The hood frame of a field robot stands on two sills of 50 x 25 x 3 mm steel tube, lying flat. M8 socket screws go down through the sills into rivet nuts in the floor. Something must carry the clamping force through the hollow tube.

- Datum: the screw's axis and the sill's top face. The bottom face is 25 mm below.
- The screw's head is 13 mm across and sits on the top face; the floor plate lies against the bottom face. The rivet nut sits flush in an 11 mm hole in that plate, on the screw's axis.
- The screw must pass with normal clearance, 9 mm.
- Clamping force: up to 12 kN, the limit of the rivet nut.
- Both faces must stay flat, because posts and floor plate bear on them.
- It must not fall out while the frame is off the machine.
- Quantity: 120 a year.

Without support, 12 kN would press the sill's 3 mm top wall into the 44 mm wide hollow, and the screw would lose its tension. A sleeve through both walls carries the force straight to the floor.

It is sawn from S235 tube, 25 mm long like the sill is high, with a 9 mm bore. An outside diameter of 14 mm gives 90 mm² of section, so 12 kN makes 133 MPa. Under the 13 mm screw head 69 mm² bears, at 174 MPa, still below the 235 MPa yield. At the floor the plate bears only outside its 11 mm hole: 59 mm², at 204 MPa if the rivet nut's rim takes nothing, which the S235 of sleeve and plate also stands. The head covers nearly the whole end of the sleeve, so little of the force goes into the thin wall.

The sleeve is welded into the sill at both ends and the welds are dressed flush. It then stays with the frame, and both faces remain flat.

The model, in build123d:

```python
"""Sill sleeve."""

from functools import cache
from build123d import *

CLEAR = {3: 3.4, 4: 4.5, 5: 5.5, 6: 6.6, 8: 9, 10: 11, 12: 13.5, 20: 21, 22: 22.3}  # ISO 273; 22.3 is IEC 60947-5-1
TUBE_H = 25
SILL_SLEEVE_D = 14


def outline(corners):
    """A sketch through the corners; a third number rounds that corner."""
    points = [tuple(c[:2]) for c in corners]
    if sum(a[0] * b[1] - a[1] * b[0] for a, b in zip(points, points[1:] + points[:1])) < 0:
        points.reverse()
    with BuildSketch() as sketch:
        Polygon(*points, align=None)
        for u, v, radius in (c for c in corners if len(c) == 3):
            fillet(sketch.vertices().sort_by_distance((u, v, 0))[0], radius)
    return sketch.sketch


def turn(profile, mode=Mode.ADD):
    """A profile of (radius, z) revolved about z."""
    revolve(Plane.XZ * outline(profile), Axis.Z, mode=mode)


@cache
def make_ring(bore, outside, width):
    """A washer, bush, seal or bearing ring, standing on z = 0."""
    with BuildPart() as part:
        turn([(bore / 2, 0), (outside / 2, 0), (outside / 2, width), (bore / 2, width)])
    return part.part


@cache
def make_sill_sleeve():
    """It keeps the screw from crushing the tube; its welds are dressed flush. z = 0 is the sill's bottom face."""
    return make_ring(CLEAR[8], SILL_SLEEVE_D, TUBE_H)


result = make_sill_sleeve()
```
